Each cleaning tool under a floor robot is raised by two parallel arms, and this part is the lower one, joining a frame pin to a tool pin 60 mm away. Both pins are 8 mm thick and run in flanged plastic bushes of 10 mm outside diameter with 1 mm flanges, between side plates whose inner faces are 92 mm apart; the arm swings 14.5 degrees each way, the upper arm leaves 14 mm free above the line of the pins, and the tool's fork has a floor 13 mm below its pin that reaches 10 mm toward the frame. Someone stepping on a raised tool puts about 950 N along the arm, it is splashed with dirty water, and 4,500 are needed a year.

Two separate flat bars would carry the force, but they would let the tool rack sideways. I join them into a channel: 3 mm S355, laser-cut, two folds, powder-coated.

The flanks stand 89 mm apart outside. With the bush flanges that makes 91 mm, so 0.5 mm of play remains at each side plate. Each flank is a 16 mm wide bar with an eye at both ends. Beside the 10 mm bush hole 6 × 3 mm is left on the section, and half of 950 N over 18 mm² is 26 MPa.

The web is only 24 mm long and sits midway, so it ends 8 mm short of the fork's floor when level, and about 4 mm at full swing. It lies 12 mm below the pins, which keeps the eyes out of the bend.

The bush seats are reamed in line after folding; laser-cut holes would not line up across 89 mm.

CAD program (build123d, mm):

```python
"""Link."""

from build123d import *

SIDES = (-1, 1)
BRACKET_T = 3
BUSH_D = 10
EYE_R = 8
LINK_L = 60
LINK_HALF = 44.5
LINK_WEB = 24
LINK_FLOOR = -EYE_R - 2 * BRACKET_T - 1
HORN_L = 60
HORN_LEAD = 14
HORN_X = LINK_HALF - BRACKET_T / 2
ACTUATOR_PIN = 6
FLOAT = 6  # for the slot in the horn, a lever that only the upper arm carries; horn = 0 leaves it out here
AHEAD = (0, 1, 0)


def bent(points, t, radius=None):
    """The section of a sheet whose middle follows the points; the inner radius is one thickness unless given."""
    line = [Vector(p) for p in points]
    ways = [(b - a).normalized() for a, b in zip(line, line[1:])]
    turns = list(zip([ways[0], *ways], [*ways, ways[-1]]))
    mitres = [Vector(-(a + b).Y, (a + b).X) * (t / 2 / (1 + a.dot(b))) for a, b in turns]
    with BuildSketch() as section:
        Polygon(*[p - m for p, m in zip(line, mitres)], *[p + m for p, m in zip(line, mitres)][::-1], align=None)
        for p, m, (a, b) in list(zip(line, mitres, turns))[1:-1]:
            for side in SIDES:
                inner = side * a.cross(b).Z > 0
                fillet(section.vertices().sort_by_distance(p + m * side)[0], (radius or t) + (0 if inner else t))
    return section.sketch


def strip_y(points, t, y0, y1):
    """A bent strip drawn in (x, z), from y0 to y1."""
    with BuildPart() as strip:
        extrude(Plane.XZ.offset(-y0) * bent(points, t), y1 - y0, dir=AHEAD)
    return strip.part


horn = 0

web = LINK_FLOOR + BRACKET_T / 2
with BuildPart() as part:
    add(strip_y([(-HORN_X, 0), (-HORN_X, web), (HORN_X, web), (HORN_X, 0)], BRACKET_T, (LINK_L - LINK_WEB) / 2, (LINK_L + LINK_WEB) / 2))
    for s in SIDES:
        with BuildSketch(Plane.YZ.offset(s * HORN_X)):
            SlotCenterPoint((LINK_L / 2, 0), (0, 0), 2 * EYE_R)
            if s == horn:
                SlotCenterPoint((HORN_LEAD / 2, HORN_L / 2), (0, 0), 2 * EYE_R)
                with Locations((HORN_LEAD + FLOAT, HORN_L)):
                    SlotCenterToCenter(2 * FLOAT, 2 * EYE_R)
                    SlotCenterToCenter(2 * FLOAT - 0.3, ACTUATOR_PIN + 0.4, mode=Mode.SUBTRACT)
            with Locations((0, 0), (LINK_L, 0)):
                Circle(BUSH_D / 2, mode=Mode.SUBTRACT)
        extrude(amount=BRACKET_T / 2, both=True)

result = part.part
```
